- Closes the side of a gear case that faces the beam it slides along, and keeps fingers and grit away from a spur gear pair.
- Datum: the driven wheel's axis; x along the beam, z up, y away from the beam's centreline.
- The opening lies between two end plates with inner faces at x = ±72, under a bar at z = −53 and above a removable floor at z = −128.
- Moving past on the beam's side: a rail whose outer face is at y = 69. On the gear side, a turning shaft ends at y = 75, at x = 0, z = −85.5.
- A 16 mm locating pin passes through at x = −45, z = −92, pushed and pulled by hand.
- It carries no working load. Oily dust and grease inside.
- Quantity: 300 a year.

There are only 6 mm between the passing rail and the shaft's end, and no load, so thin flat sheet is the answer: 2 mm mild steel S235, laser-cut. It can be welded to the end plates and coated with them.

Its outline fills the opening, 144 x 75 mm, with square corners. Set with its faces at y = 72 and 74, it clears the rail by 3 mm and the shaft by 1 mm. A fold or flange for stiffness would use up that room, and with its edges held it needs none.

The one hole is 20 mm in diameter, 2 mm clear all round the locating pin. The pin is guided by thicker plates elsewhere, so it mustn't rub or catch here. A larger hole would only let more grit in.

The model, in FreeCAD:

```python
"""Gear shield. It shuts the gear case toward the beam, and lets the locating pin through.

Drawn flat: x is the brief's x, y is its z (up), and z points toward the beam.
z = 0 is the middle of the sheet, at the brief's y = 73.
"""

import FreeCAD as App
import Part
from FreeCAD import Vector

BEAM_Z = 447
BEAM_H = 125
BEAM_TOP = BEAM_Z + BEAM_H
HOLE_Z = 533
AXLE_Z, PIN_OFFSET, CARRIER_L = 625, 45, 160
DECK, PIN_Z = BEAM_TOP - AXLE_Z, HOLE_Z - AXLE_Z
PIN_D = 16
CASE_T = 8
CASE_X = CARRIER_L / 2 - CASE_T
CASE_LOW = -128
GUARD_T = 2

plate = Part.makeBox(2 * CASE_X, DECK - CASE_LOW, GUARD_T, Vector(-CASE_X, CASE_LOW, -GUARD_T / 2))
pin_hole = Part.makeCylinder(PIN_D / 2 + 2, GUARD_T + 2, Vector(-PIN_OFFSET, PIN_Z, -GUARD_T / 2 - 1))
shield = plate.cut(pin_hole)

result = shield
Part.show(result)
```
